- Joins the two blades of hand shears and is the axle on which they swing through 87.5 degrees.
- Datum: outer face of the upper blade; depths run down from it.
- Upper blade: 6.00 mm hole through about 1.85 mm of hardened steel, with a 0.3 mm chamfer at the outer face. The bolt must turn with this blade.
- Lower blade: carries a bronze bush, 6.00 mm bore, from 2.35 to 9.6 mm deep, which must run freely.
- Disc spring: 6.2 mm bore, 0.8 mm high when free. It seats at 9.75 mm and must be squeezed by 0.3 mm, without setting at the bench.
- The spring is held by an ISO 7380 M4 x 6 screw, 7.6 mm across the head. Its thread runs out just under the head.
- Loads: 800 N sideways through the bush, 145 N along the axis.
- Damp hands; the top is in view.
- 200,000 a year.

The length does the setting. The spring's seat at 9.75 mm plus 0.8 mm less 0.3 mm of squeeze gives 10.25 mm under the head, and the screw simply tightens on that end.

Stainless 304 stands damp hands and can be cold headed. The domed 11.5 mm head is less than twice the shank's diameter, which heading allows. The 0.25 mm radius beneath it fits inside the blade's chamfer.

Two ground diameters do two jobs. The 6.02 mm neck presses into the upper blade, and the 5.95 mm journal leaves 0.05 mm of play in the bush.

The end is counterbored 4.2 x 1.4 mm before the M4 thread starts. Without that, the screw would bind on its run-out before its head seated, and the spring would stay slack. The drilling stops 1.85 mm short of the head, level with the upper blade's inner face, so the bolt is solid inside the press fit.

The model, in FreeCAD:

```python
"""Pivot bolt."""

import math

import FreeCAD as App
import Part
from FreeCAD import Vector

SHEET = 2
BORE = 6
MESH = 5  # half the distance between the two blades' outer faces
HEAD_D, HEAD_RIM, HEAD_DOME, HEAD_FILLET = 11.5, 1.2, 0.9, 0.25
NECK_D, JOURNAL_D, LEAD_IN = BORE + 0.02, BORE - 0.05, 0.2  # ground: pressed into the upper blade, and running in the bush
DISC_H = 0.8
DISC_SQUEEZE = 0.3
RECESS_DEEP = 0.25
BOLT_L = 2 * MESH - RECESS_DEEP + DISC_H - DISC_SQUEEZE  # the screw is tightened on the bolt's end, which sets the spring
THREAD, THREAD_PITCH, MOUTH_D, TAP_L, TAP_DRILL, DRILL_L = 4, 0.7, 4.5, 7.2, 3.3, 8.4  # M4 x 0.7, in the bolt's end
RELIEF_D, RELIEF_L = 4.2, 2 * THREAD_PITCH  # clears the thread's run-out under the screw's head

# From the end: journal, neck, and the domed head on z = 0
journal_r, neck_r, end = JOURNAL_D / 2, NECK_D / 2, -BOLT_L
head_top = HEAD_RIM + HEAD_DOME
dome_r = ((HEAD_D / 2) ** 2 + HEAD_DOME**2) / (2 * HEAD_DOME)
dome_mid = Vector(HEAD_D / 4, 0, head_top - dome_r + math.sqrt(dome_r**2 - (HEAD_D / 4) ** 2))

points = [
    Vector(x, 0, z)
    for x, z in [
        (0, head_top), (0, end), (journal_r - LEAD_IN, end), (journal_r, end + LEAD_IN),
        (journal_r, -SHEET - LEAD_IN), (neck_r, -SHEET), (neck_r, 0), (HEAD_D / 2, 0), (HEAD_D / 2, HEAD_RIM),
    ]
]
dome = Part.Arc(points[-1], dome_mid, points[0]).toShape()
profile = Part.Wire(Part.makePolygon(points).Edges + [dome])
bolt = Part.Face(profile).revolve(Vector(0, 0, 0), Vector(0, 0, 1), 360)

# both rims of the head, and the corner under it
rims = [e for e in bolt.Edges if not e.Degenerated and e.isClosed() and e.CenterOfMass.z > -SHEET / 2]
bolt = bolt.makeFillet(HEAD_FILLET, rims)

bottom = Vector(0, 0, end)
for tool in (
    Part.makeCylinder(RELIEF_D / 2, RELIEF_L, bottom),
    Part.makeCone(MOUTH_D / 2, 0, MOUTH_D / 2, bottom),
    Part.makeCylinder(THREAD / 2, TAP_L, bottom),
    Part.makeCylinder(TAP_DRILL / 2, DRILL_L, bottom),
):
    bolt = bolt.cut(tool)

result = bolt
Part.show(result)
```
